- Seals the flange of a door lock against painted sheet steel, to IP54.
- Datum: centre of the flange, which is 107.4 x 36.8 mm with 3.7 mm corners.
- The lock's body passes through the seal. It is 97.2 x 28.6 mm, with one end square with 2.5 mm corners and the other a half circle of 14.3 mm radius.
- The door's cut-out is 98 x 29 mm.
- A bead on the flange, 1 mm wide and 0.2 mm high, runs 1.5 mm inside its edge and presses into the seal.
- The seal must stay on the body by itself while the lock is handled and fitted.
- One screw clamps the joint with about 1.25 kN.
- Yearly need: 100,000.

The bead sets the thickness. Soft seals work at 10 to 30% squeeze, and 0.2 mm into a 1 mm sheet is 20%.

Silicone sheet is soft enough for the bead to sink in fully, and it stands weather. A flat outline like this is cut on a steel-rule die.

The opening is 96.2 x 27.6 mm, 0.5 mm smaller than the body on every side, so that the gasket stretches slightly and grips until the door clamps it. A mere 0.1 mm is too little: a steel-rule die holds soft sheet of this size only to about ±0.4 mm, so the opening can then come out 0.2 mm larger than the body, and the gasket falls off. With 0.5 mm the opening stays at least 0.6 mm smaller than the body in length and width. The outline is 106.6 x 36.0 mm, 0.4 mm inside the flange on every side, because the body stretches it outward too. Once on the body it follows the flange to about 0.1 mm, but for slightly fuller corners. That leaves webs of 4.2 mm along the sides and 5.2 mm at the ends, wide enough to cut cleanly and to handle without tearing. The bead's line falls over the door's sheet all the way round.

CAD program (CadQuery, mm):

```python
"""Gasket."""

import cadquery as cq

WALL = 2
CORNER = 2.5
FLANGE_L = 107.4
FLANGE_W = 36.8
FLANGE_R = 3.7
POCKET_W = 24.6
POCKET_END = -46.6
BODY_W = POCKET_W + 2 * WALL
BODY_END = POCKET_END - WALL
SHAFT_X = 34.3
GASKET_T = 1
GRIP = 0.5  # the opening is smaller than the body by this much on every side
INSET = 0.4  # the outline lies this far inside the flange until the body stretches it


def trough(x0, width, r, height):
    """A solid in the shape of the lock's body: square with rounded corners at -X, a half circle at +X."""
    return (
        cq.Workplane("XY")
        .moveTo(SHAFT_X, -width / 2)
        .lineTo(x0, -width / 2)
        .lineTo(x0, width / 2)
        .lineTo(SHAFT_X, width / 2)
        .threePointArc((SHAFT_X + width / 2, 0), (SHAFT_X, -width / 2))
        .close()
        .extrude(height)
        .edges("|Z and <X")
        .fillet(r)
    )


result = (
    cq.Workplane("XY")
    .rect(FLANGE_L - 2 * INSET, FLANGE_W - 2 * INSET)
    .extrude(GASKET_T)
    .edges("|Z")
    .fillet(FLANGE_R - 1)
    .cut(trough(BODY_END + GRIP, BODY_W - 2 * GRIP, CORNER, GASKET_T))
)
```
